- Two flat steel tongues, each 2.25 mm thick, lie one on the other and form a hinge. This part joins them for good.
- Heights are measured from the underside of the lower tongue.
- Lower tongue, 0 to 2.25 mm: bore 3.2 mm, with a 4.5 mm × 90 degree countersink at height 0. It must swing freely by hand, with no more than 0.2 mm of end play.
- Upper tongue, 2.25 to 4.5 mm: hole 2.5 mm, with a 4.4 mm × 90 degree countersink at height 4.5. It must be fixed tight to this part.
- Nothing may stand out below 0 or above 4.5 mm.
- The tongues pull against each other with up to 300 N, across the axis.
- 10,000 are needed a year, for dry rooms.

One tongue must be tight and the other free, so the closing force cannot be allowed to squeeze both. A shoulder separates the two jobs. The lower tongue turns on a 3.1 mm journal that ends at 2.25 mm, and the upper one is clamped on the step above it, around a 2.4 mm tenon. The head's 45 degree cone sits 0.12 mm below its countersink, and that distance is the end play.

Shear on the tenon is 300 / 4.52 = 66 N/mm², so soft C10C is strong enough, and it peens without cracking. The tail spreads to 3.4 mm in the upper countersink and stops at 4.4 mm, below the surface. The head is 3.9 mm across and flush at 0.

Before peening, the diameters only step down from the head, with no undercut. That suits cold heading from wire, which wastes little and is quick at 10,000 a year. Zinc plating follows.

The part in build123d (millimetres):

```python
"""Rivet. As set: the tail is peened orbitally into the countersink, which spreads the tenon's end only."""

from build123d import *

BAR_HEIGHT = 4.5
LAP = BAR_HEIGHT / 2  # height of the faces on which the tongues lap
TENON_HOLE = 2.5
TAIL_SINK = 4.4
PIVOT_BORE = 3.2
HEAD_SINK = 4.5
JOURNAL = PIVOT_BORE - 0.1
TENON = TENON_HOLE - 0.1
END_PLAY = 0.12  # of the lower tongue between head and upper tongue, 0.1 once plated
HEAD = 3.9
TAIL = 3.4
TAIL_FLAT = 2.7
TAIL_TOP = BAR_HEIGHT - 0.1
RIVET_FOOT = [(0, 0), (HEAD / 2, 0), (HEAD / 2, (HEAD_SINK - HEAD) / 2 - END_PLAY),
              (JOURNAL / 2, (HEAD_SINK - JOURNAL) / 2 - END_PLAY), (JOURNAL / 2, LAP)]

with BuildPart() as rivet:
    with BuildSketch(Plane.XZ):
        Polygon(*RIVET_FOOT, (TENON / 2, LAP),
                (TENON / 2, BAR_HEIGHT - (TAIL_SINK - TENON) / 2),
                (TAIL / 2, BAR_HEIGHT - (TAIL_SINK - TAIL) / 2),
                (TAIL_FLAT / 2, TAIL_TOP), (0, TAIL_TOP), align=None)
    revolve(axis=Axis.Z)

result = rivet.part
```
